The pedestal stands on a bench, carries a SCARA arm's shoulder drive and houses its wiring. We need 200 a year, for dry indoor use. Datum: underside, on the shoulder axis, front toward -y.

Bench: four M12 bolts on a 200 mm square and two 8 mm dowels at (±70, 105). Drive: a 172 mm plate seated at z = 313 with twelve M6 screws on 158 mm and a 6 mm dowel at (79, 0); its motor, up to 120 mm across, hangs down to z = 205. The arm's hub sweeps at z = 366, and the head of its stop bolt, at radius 131, at z = 363.6. A stop block, on two M8 screws and two 8 mm dowels in a face at z = 361, takes 13 kN sideways at radius 131, 128° from +x. Builders' own stops screw in at (±124, 0), and on pairs of M8 screws 18 mm apart, 111 mm out at 218° and 322° from +x. The top also takes a trim ring, with four M3 screws on 187 mm, and a 5 mm mastering pin at (116, 42). Rear: a 120 × 168 mm connector plate, outer seat at y = 118, centred at z = 120. Below: a 215 mm floor plate. A hand must reach the battery board from the -x side, where a sheet hatch closes the opening with four M4 screws. An M4 earth screw goes into the front wall from inside, through the rear opening. Tilt reaches 574 N·m, drive torque 395 N·m.

The drive needs a stiff ring at the top and the wiring needs a hollow below it, so this is a cored tube. A356 in sand suits 200 a year, and only the seats are milled.

The column is 224 mm outside and 196 inside, which leaves 14 mm walls. A ledge from z = 298 to 313 carries the drive; its 15 mm gives the M6 holes 2.5 diameters of thread. The ledge's bore is 136 mm, so the 120 mm motor passes from above.

The builders' side stops lie at radius 124, outside the column's 112, so the top flares into two side lobes, 270 mm across. The stop block gets its own boss at the rear, which grows out of the wall from z = 318 and carries the blow down into the column.

A 96 × 144 mm rear window and a 110 × 100 mm side window give access, and also support the core. The foot is scooped to flat seats 11 mm high for the M12 washers. The floor plate lies in a 6 mm recess, clear of the bench.

The model, in build123d:

```python
"""Pedestal."""

import math
from collections import namedtuple
from functools import cache
from build123d import *

FRONT = 270
PITCH = {3: 0.5, 4: 0.7, 5: 0.8, 6: 1.0, 8: 1.25, 10: 1.5, 12: 1.75}
CLEAR = {3: 3.4, 4: 4.5, 5: 5.5, 6: 6.6, 8: 9, 12: 14}
LEAD_IN, CAST_BLEND = 0.5, 3
Holes = namedtuple("Holes", "name kind d depth places fine", defaults=[0])
Stop = namedtuple("Stop", "size tongue dowels pad")


def polar(r, angle):
    return r * math.cos(math.radians(angle)), r * math.sin(math.radians(angle))


def circle(pcd, count, start=0):
    return [polar(pcd / 2, start + 360 * k / count) for k in range(count)]


def corners(dx, dy):
    return [(x, y) for x in (-dx, dx) for y in (-dy, dy)]


def both_sides(*points):
    return [(x, side * y) for x, y in points for side in (1, -1)]


def about(centre, points):
    return [(centre[0] + x, centre[1] + y) for x, y in points]


def on(points, z, way=1):
    """Mouths of holes in a level face that looks up (1) or down (-1)."""
    return [Plane((x, y, z), x_dir=(1, 0, 0), z_dir=(0, 0, way)) for x, y in points]


def on_side(points, y, way=1):
    """Mouths of holes at (x, z) in an upright face that looks along +y (1) or -y (-1)."""
    return [Plane((x, y, z), x_dir=(1, 0, 0), z_dir=(0, way, 0)) for x, z in points]


def radial(d, angle, z):
    return Plane((*polar(d / 2, angle), z), x_dir=(0, 0, 1), z_dir=(*polar(1, angle), 0))


Drive = namedtuple("Drive", "od out_pcd out_m race spline_od spline_pcd spline_m teeth_d width spline_w stack plate_od plate_pcd plate_screws hub out_ring spline_ring ratio face")
SHOULDER = Drive(142, 132, 6, 118, 110, 100, 5, 82, 42, 17, 50, 172, 158, 12, 16, 112, 86, 80, 370)
PLATE_BODY = 13
HOUSING_RECESS = 2
DOWEL = (6, 16)
STOP_DOWEL = (8, 24)
STOP_DOWEL_PRESS = 0.03
MASTER_PIN = 5
SHOULDER_MASTER_AT = (116, 42)


def plate_back(drive):
    return drive.width + PLATE_BODY


def plate_circle(drive):
    return circle(drive.plate_pcd, drive.plate_screws, 180 / drive.plate_screws)


def plate_dowel(drive):
    return [(drive.plate_pcd / 2, 0)]


COLUMN_D, COLUMN_BORE, PEDESTAL_TOP = 224, 196, 361
LOBES = [(240, 110, 96), (270, 113.5, 98), (300, 119.5, 101), (325, 126, 106), (347, 134, 116)]
LOBE_RIM, LOBE_GAP = (PEDESTAL_TOP, 135, 117), 41
FOOT_HALF, FOOT_DRAFT, FOOT_CORNER, FOOT_EDGE, FOOT_ROOT, FOOT_BLEND = 121, 2.5, 10, 11, 20, 8
FOOT_BOLTS, FOOT_SEAT, FOOT_SCOOP, FOOT_SCOOP_AT = corners(100, 100), 11, 100, 178
FOOT_BOLT = (12, 30)
FOOT_DOWELS = [(-70, 105), (70, 105)]
LEDGE_TOP, LEDGE_UNDER, LEDGE_BORE = SHOULDER.face - plate_back(SHOULDER) - HOUSING_RECESS, 298, 136
FLOOR_RECESS = (216, 6)
FLOOR_SCREWS = circle(207, 4, 45)
HATCH_ARC = 84
HATCH_Z = (30, 162)
HATCH_MARGIN = 8
HATCH_WINDOW = (110, 100, 10)
PANEL_Y, PANEL_Z, PANEL_SIZE, PANEL_WINDOW = 118, 120, (120, 168, 6), (96, 144, 8)
PANEL_SCREWS = [(x, z) for x in (-54, 54) for z in (-72, 0, 72)]
EARTH_PAD_AT, EARTH_PAD_Y, EARTH_PAD = (-28, 152), -86, (22, 22, 5)
TRIM_SCREWS = circle(187, 4, 45)
DOG_ANGLE = 38
STOP_RADIUS = 121.5
STOP_SCREWS = both_sides((-10.5, 9))
SHOULDER_STOP = Stop((39, 36, 8), (21, 14), [(2.5, 0), (13, 0)], (9, 4.5))
STOP_BOSS, STOP_BOSS_LEVELS = [(-76, 97, 21), (-76, 60, 23)], [(17, 318), (0, 339), (0, PEDESTAL_TOP)]
STOP_PLACE, *SPARE_BLOCKS = [Rot(0, 0, angle) * Pos(STOP_RADIUS, 0, PEDESTAL_TOP) for angle in (FRONT + 180 + DOG_ANGLE, FRONT - 52, FRONT + 52)]
SPARE_STOPS, STOP_DOWEL_DEEP = [(124, 0), (-124, 0)], STOP_DOWEL[1] - SHOULDER_STOP.size[2]
HATCH_INSET = math.degrees(HATCH_MARGIN / (COLUMN_D / 2))
HATCH_SCREWS = [radial(COLUMN_D, 180 + side * (HATCH_ARC / 2 - HATCH_INSET), z) for side in (-1, 1) for z in (HATCH_Z[0] + HATCH_MARGIN, HATCH_Z[1] - HATCH_MARGIN)]
PEDESTAL_TOP_HOLES = [
    Holes("support plate screws", "tap through", 6, LEDGE_TOP - LEDGE_UNDER, on(plate_circle(SHOULDER), LEDGE_TOP)),
    Holes("support plate dowel", "ream", DOWEL[0], DOWEL[1] / 2, on(plate_dowel(SHOULDER), LEDGE_TOP)),
    Holes("trim ring screws", "tap", 3, 7, on(TRIM_SCREWS, PEDESTAL_TOP)),
    Holes("spare stop screws", "tap", 8, 12, on(SPARE_STOPS, PEDESTAL_TOP)),
    Holes("stop block screws", "tap", 8, 15, on([tuple((place * Pos(*p)).position)[:2] for place in (STOP_PLACE, *SPARE_BLOCKS) for p in STOP_SCREWS], PEDESTAL_TOP)),
    Holes("stop block dowels", "ream", STOP_DOWEL[0] - STOP_DOWEL_PRESS, STOP_DOWEL_DEEP, on([tuple((STOP_PLACE * Pos(*p)).position)[:2] for p in SHOULDER_STOP.dowels], PEDESTAL_TOP)),
    Holes("mastering pin", "ream", MASTER_PIN, 10, on([SHOULDER_MASTER_AT], PEDESTAL_TOP)),
]
PEDESTAL_FOOT_HOLES = [
    Holes("foot bolts", "through", CLEAR[FOOT_BOLT[0]], FOOT_ROOT, on(FOOT_BOLTS, 0, -1)),
    Holes("foot dowels", "ream", 8, 9, on(FOOT_DOWELS, 0, -1)),
    Holes("floor plate screws", "tap", 4, 8, on(FLOOR_SCREWS, FLOOR_RECESS[1], -1)),
]
PANEL_HOLES = Holes("connector plate screws", "tap", 4, 9, on_side(about((0, PANEL_Z), PANEL_SCREWS), PANEL_Y))
PEDESTAL_EARTH = Holes("earth screw, through the rear window", "tap", 4, 9, [Plane((EARTH_PAD_AT[0], EARTH_PAD_Y, EARTH_PAD_AT[1]), x_dir=(0, 0, 1), z_dir=(0, 1, 0))])
HATCH_HOLES = Holes("hatch screws", "tap", 4, 8, HATCH_SCREWS)


def turned(profile, mode=Mode.ADD):
    """Revolves a half section, given as (diameter, z), about z."""
    with BuildSketch(Plane.XZ) as section:
        Polygon(*[(d / 2, z) for d, z in profile], align=None)
    revolve(section.sketch, Axis.Z, mode=mode)


def rounds(points, d, z0, z1, mode=Mode.ADD, taper=0):
    """Round bosses or bores from z0 to z1; d holds at z0."""
    with BuildSketch(Plane.XY.offset(z0)) as section:
        with Locations(*points):
            Circle(d / 2)
    extrude(section.sketch, z1 - z0, taper=taper, mode=mode)


def slab(centre, size, z0, z1, mode=Mode.ADD, taper=0, plane=Plane.XY):
    """A block or pocket from z0 to z1; size: length, width and corner radius at z0."""
    with BuildSketch(plane.offset(z0)) as section:
        with Locations(centre):
            RectangleRounded(*size) if len(size) > 2 else Rectangle(*size)
    extrude(section.sketch, z1 - z0, taper=taper, mode=mode)


def inside_corners(part, *levels):
    """A casting's sharp hollow edges, or those of them that lie level at the given heights."""
    found = []
    for edge in part.edges():
        spot, box = edge @ 0.5, edge.bounding_box()
        if not levels or any(abs(box.min.Z - z) + box.size.Z < 0.01 for z in levels):
            normals = [face.normal_at(spot) for face in part.faces() if edge in face.edges()]
            if normals[0].get_angle(normals[-1]) > 25 and part.is_inside(spot + (normals[0] - normals[-1]).normalized() * 0.2):
                found.append(edge)
    return found


def pitch_of(holes):
    return holes.fine or PITCH[holes.d]


def spare_depth(holes):
    """How much deeper a blind hole is drilled than it is tapped or reamed."""
    return 3 * pitch_of(holes) if holes.kind == "tap" else 1 if holes.kind == "ream" else 0


def core_size(holes):
    return round(holes.d - pitch_of(holes) + 0.01, 1) if holes.kind.startswith("tap") else round(holes.d - (0.2 if holes.d < 13 else 0.5), 1) if holes.kind.startswith("ream") else holes.d


def drill(*groups):
    down = (Align.CENTER, Align.CENTER, Align.MAX)
    for holes in groups:
        with Locations(*[place.location for place in holes.places]):
            if holes.kind == "sink":
                Cone(0, holes.d / 2, holes.d / 2, align=down, mode=Mode.SUBTRACT)
                continue
            Cylinder(holes.d / 2, holes.depth, align=down, mode=Mode.SUBTRACT)
            if spare_depth(holes):
                Cylinder(core_size(holes) / 2, holes.depth + spare_depth(holes), align=down, mode=Mode.SUBTRACT)


def seat(place, d, depth, lead_in=LEAD_IN):
    """A machined round seat with its lead-in."""
    with BuildPart() as tool:
        turned([(0, 0), (d + 2 * lead_in, 0), (d, -lead_in), (d, -depth), (0, -depth)])
    add(place.location * tool.part, mode=Mode.SUBTRACT)


def outline(circles, inset=0, z=0, fall=0):
    """The face inside a band laid anticlockwise round circles of (x, y, radius)."""
    circles = [(x, y, r - inset) for x, y, r in circles]
    pairs = list(zip(circles, circles[1:] + circles[:1]))
    normals = [math.degrees(math.atan2(b[1] - a[1], b[0] - a[0]) - math.acos((a[2] - b[2]) / math.dist(a[:2], b[:2]))) for a, b in pairs]
    edges = []
    for (a, b), start, end in zip(pairs, normals[-1:] + normals, normals):
        arc = about(a, [polar(a[2], angle) for angle in (start, start + (end - start) % 360 / 2, end)])
        edges += [Edge.make_three_point_arc(*arc), Edge.make_line(arc[2], about(b, [polar(b[2], end)])[0])]
    return Pos(0, 0, z) * Rot(0, fall, 0) * Face(Wire(edges))


def lofted(circles, levels, mode=Mode.ADD, ruled=True):
    loft([outline(circles, *level) for level in levels], ruled=ruled, mode=mode)


@cache
def pedestal_foot():
    with BuildPart() as foot:
        with BuildSketch(Plane.XZ):
            with BuildLine():
                root, neck = (COLUMN_D / 2 + FOOT_BLEND, FOOT_ROOT), (COLUMN_D / 2, FOOT_ROOT + FOOT_BLEND)
                Polyline(neck, (0, neck[1]), (0, 0), (1.5 * FOOT_HALF, 0), (1.5 * FOOT_HALF, FOOT_EDGE), root)
                RadiusArc(root, neck, 1.3 * FOOT_BLEND)
            make_face()
        revolve(axis=Axis.Z)
        with BuildSketch() as plan:
            Polygon((-FOOT_HALF, -FOOT_HALF), (FOOT_HALF, -FOOT_HALF), (FOOT_HALF + FOOT_DRAFT, 0), (FOOT_HALF, FOOT_HALF), (-FOOT_HALF, FOOT_HALF), (-FOOT_HALF - FOOT_DRAFT, 0), align=None)
            fillet([v for v in plan.vertices() if abs(v.Y) > 1], FOOT_CORNER)
        extrude(amount=2 * FOOT_ROOT, mode=Mode.INTERSECT)
    return foot.part


@cache
def pedestal_outside():
    oval = lambda z, a, b: Face(Wire.make_ellipse(a, b, Plane.XY.offset(z)))
    with BuildPart() as pedestal:
        loft([oval(*row) for row in LOBES])
        loft([oval(*LOBES[-1]), oval(*LOBE_RIM)])
        with BuildSketch():
            Polygon((0, 0), polar(COLUMN_D, FRONT - LOBE_GAP), polar(COLUMN_D, FRONT + LOBE_GAP), align=None)
        extrude(amount=PEDESTAL_TOP + 1, mode=Mode.SUBTRACT)
        rounds([(0, 0)], COLUMN_D, 0, PEDESTAL_TOP)
        add(pedestal_foot())
        # Pad for the connector plate
        slab((0, PANEL_Z), (PANEL_SIZE[0] + 6, PANEL_SIZE[1] + 6, 9), -PANEL_Y + 32, -PANEL_Y, taper=2, plane=Plane.XZ)
        fillet(inside_corners(pedestal.part), CAST_BLEND)
        lofted(STOP_BOSS, STOP_BOSS_LEVELS)
    return pedestal.part


@cache
def pedestal_room(stock=0):
    """The cored inside with its two windows; stock narrows the seat that is machined later."""
    seat_d, ledge = SHOULDER.plate_od - 2 * stock, LEDGE_TOP + stock
    with BuildPart() as room:
        turned([(0, -5), (COLUMN_BORE, -5), (COLUMN_BORE, LEDGE_UNDER - 12), (SHOULDER.plate_od, LEDGE_UNDER), (LEDGE_BORE, LEDGE_UNDER),
                (LEDGE_BORE, ledge), (seat_d, ledge), (seat_d, PEDESTAL_TOP + 10), (0, PEDESTAL_TOP + 10)])
        slab((0, PANEL_Z), PANEL_WINDOW, 0, -PANEL_Y - 10, plane=Plane.XZ)
        slab((0, sum(HATCH_Z) / 2), HATCH_WINDOW, 0, -COLUMN_D / 2 - 10, plane=Plane.YZ)
        slab(EARTH_PAD_AT, EARTH_PAD, -EARTH_PAD_Y, COLUMN_D / 2, Mode.SUBTRACT, -8, Plane.XZ)
    return room.part


with BuildPart() as pedestal:
    add(pedestal_outside())
    add(pedestal_room(), mode=Mode.SUBTRACT)
    seat(on([(0, 0)], PEDESTAL_TOP)[0], SHOULDER.plate_od, PEDESTAL_TOP - LEDGE_TOP, 1)
    rounds([(0, 0)], FLOOR_RECESS[0], 0, FLOOR_RECESS[1], Mode.SUBTRACT)
    rounds(circle(2 * FOOT_SCOOP_AT, 4, 45), FOOT_SCOOP, FOOT_SEAT, FOOT_ROOT, Mode.SUBTRACT)
    drill(*PEDESTAL_TOP_HOLES, *PEDESTAL_FOOT_HOLES, PANEL_HOLES, HATCH_HOLES, PEDESTAL_EARTH)

result = pedestal.part
```
